- The part hangs a robot's navigation lidar in front of its column.
- Datum: midway between two uprights, on their front face, level with the lidar's mounting face; mm.
- Lidar: 190 g, body 60 x 60 x 32 high, hanging downward, centred 39 ahead of the uprights. Four M3 threads on a 46 square in its top.
- Uprights: M4 threads in their front faces at x = ±31, 22 above the datum.
- A cover's inner face passes 75 ahead of the uprights.
- The scan reaches 20 m and must stay level; the beam may wander 20 mm at that distance under the lidar's own weight.
- 3,000 a year, indoors.

One bend is enough: a shelf over the lidar and a flange against the uprights. I cut it from 2 mm DC01 and zinc plate it.

The flange turns up. Turned down, its screws would sit behind the lidar's body, where only 39 - 30 = 9 mm is free. Above the shelf both sets of screws are in the open.

The shelf is 80 mm wide, which takes in the M4 holes at ±31 mm, and reaches 68 mm ahead, past the lidar's front screws and 7 mm short of the cover.

Stiffness decides the thickness. The lidar's 1.9 N at 39 mm bends shelf and flange by about 0.00026 rad in all, which moves the beam some 5 mm at 20 m. Sheet of 1 mm would be eight times softer and miss the 20 mm. Clearance holes of 3.4 and 4.5 mm let the lidar be squared up in plan and levelled from side to side before tightening. They can't level it fore and aft: that hangs on the bend, and half a degree there moves the beam 175 mm at 20 m. So the scan's tilt must be checked at assembly and taken out with shims between lidar and shelf, at the front or the rear pair of M3 screws; half a degree takes 0.4 mm.

The model, in CadQuery:

```python
"""Lidar bracket, in the robot's coordinates: the brief's datum lies at (0, -145, 192), ahead is -y and up is +z."""

import cadquery as cq

THIN_SHEET = 2
UPRIGHT_Y = -130
UPRIGHT_SIZE = (50, 30)
UPRIGHT_FRONT = UPRIGHT_Y - UPRIGHT_SIZE[1] / 2
BRACKET_X = 31
LIDAR_BRACKET_Z = 214
LIDAR_Y = -184
LIDAR_TOP = 192
LIDAR_HOLES = 46
SIDES = (-1, 1)

t = THIN_SHEET
bracket = (
    cq.Workplane("YZ")
    .polyline([
        (LIDAR_Y - 29, LIDAR_TOP),
        (UPRIGHT_FRONT, LIDAR_TOP),
        (UPRIGHT_FRONT, LIDAR_BRACKET_Z + 9),
        (UPRIGHT_FRONT - t, LIDAR_BRACKET_Z + 9),
        (UPRIGHT_FRONT - t, LIDAR_TOP + t),
        (LIDAR_Y - 29, LIDAR_TOP + t),
    ])
    .close()
    .extrude(BRACKET_X + 9, both=True)
)

# the bend: the inside radius is one thickness
bracket = bracket.edges(cq.selectors.NearestToPointSelector((0, UPRIGHT_FRONT - t, LIDAR_TOP + t))).fillet(t)
bracket = bracket.edges(cq.selectors.NearestToPointSelector((0, UPRIGHT_FRONT, LIDAR_TOP))).fillet(2 * t)

lidar_holes = (
    cq.Workplane("XY", origin=(0, LIDAR_Y, LIDAR_TOP))
    .rarray(LIDAR_HOLES, LIDAR_HOLES, 2, 2)
    .circle(3.4 / 2)
    .extrude(t)
)
upright_holes = (
    cq.Workplane("XZ", origin=(0, UPRIGHT_FRONT, LIDAR_BRACKET_Z))
    .pushPoints([(s * BRACKET_X, 0) for s in SIDES])
    .circle(4.5 / 2)
    .extrude(t)
)

result = bracket.cut(lidar_holes).cut(upright_holes)
```
